- The long gold hand of a wall clock, read from across a room.
- It seats on the minute shaft's shoulder. Datum: that shoulder, z = 0, plus toward the viewer. Above it the shaft is 3.5 mm across with two flats 2.8 mm apart, ending in a thread. A 7 mm cap nut clamps the hand.
- The hour hand's front is at z = −3, and glass lies at z = 29.9.
- Numerals fill the ring from radius 164.5 to 250. The tip should lie well among them, at 190 mm or more, without covering the minute track outside.
- The hand must not slip on the shaft, and it may read no more than half a minute wrong through play.
- A small battery movement lifts it every hour, so weight far from the axis must be low.
- 5,000 a year, dry rooms.

A hand this long loads the movement mostly through its outer half, so the blade is thin and narrows toward the tip. It is stamped from 0.5 mm aluminium 5052-H32 and painted gold. It weighs about 3 g; steel would be nearly three times that.

The tip reaches 208 mm, halfway across the numerals. The blade is widest, 14 mm, at 62 mm from the axis, and only about 2 mm wide near the tip. A 15 mm disc on the tail, 43.5 mm behind the axis, balances a small part of the blade.

The hole copies the shaft's flats, so the hand cannot slip. It is 0.06 mm larger than the shaft, which lets it turn by about 1.7° each way before the nut is tight. At 6° to the minute that is 0.28 minute, inside the limit. The 16.5 mm hub gives the nut a full seat.

CAD program (FreeCAD, mm):

```python
"""Minute hand."""

import math

import FreeCAD as App
import Part
from FreeCAD import Vector

SHAFT_D = 3.5
SHAFT_FLATS = 2.8
HAND_T, HAND_HUB_D, TAIL_W, TAIL_D, TIP_R = 0.5, 16.5, 4.6, 15, 0.9
MINUTE_L = 208
MINUTE_TAIL = 43.5
MINUTE_BLADE = [(5, 3.8), (62, 7), (125, 4), (160, 2), (190, 1.1)]
MINUTE_PLAY = 0.06


def line(a, b):
    return Part.LineSegment(Vector(*a), Vector(*b)).toShape()


def arc(a, b, c):
    return Part.Arc(Vector(*a), Vector(*b), Vector(*c)).toShape()


def plate(edges):
    return Part.Face(Part.Wire(edges)).extrude(Vector(0, 0, HAND_T))


def hand_body(length, tail, blade):
    lower = [(x, -y) for x, y in reversed(blade)]
    outline = [
        line((-tail, TAIL_W / 2), (0, TAIL_W / 2)),
        line((0, TAIL_W / 2), blade[0]),
    ]
    for k in range(0, len(blade) - 1, 2):
        outline.append(arc(blade[k], blade[k + 1], blade[k + 2]))
    outline += [
        line(blade[-1], (length - TIP_R, TIP_R)),
        arc((length - TIP_R, TIP_R), (length, 0), (length - TIP_R, -TIP_R)),
        line((length - TIP_R, -TIP_R), lower[0]),
    ]
    for k in range(0, len(lower) - 1, 2):
        outline.append(arc(lower[k], lower[k + 1], lower[k + 2]))
    outline += [
        line(lower[-1], (0, -TAIL_W / 2)),
        line((0, -TAIL_W / 2), (-tail, -TAIL_W / 2)),
        line((-tail, -TAIL_W / 2), (-tail, TAIL_W / 2)),
    ]
    body = plate(outline)

    hub = Part.makeCylinder(HAND_HUB_D / 2, HAND_T)
    tail_disc = Part.makeCylinder(TAIL_D / 2, HAND_T, Vector(-tail, 0, 0))
    return body.fuse(hub).fuse(tail_disc).removeSplitter()


def minute_seat(play):
    r = (SHAFT_D + play) / 2
    y = (SHAFT_FLATS + play) / 2
    x = math.sqrt(r**2 - y**2)
    return plate([
        line((-x, -y), (x, -y)),
        arc((x, -y), (r, 0), (x, y)),
        line((x, y), (-x, y)),
        arc((-x, y), (-r, 0), (-x, -y)),
    ])


result = hand_body(MINUTE_L, MINUTE_TAIL, MINUTE_BLADE).cut(minute_seat(MINUTE_PLAY))
Part.show(result)
```
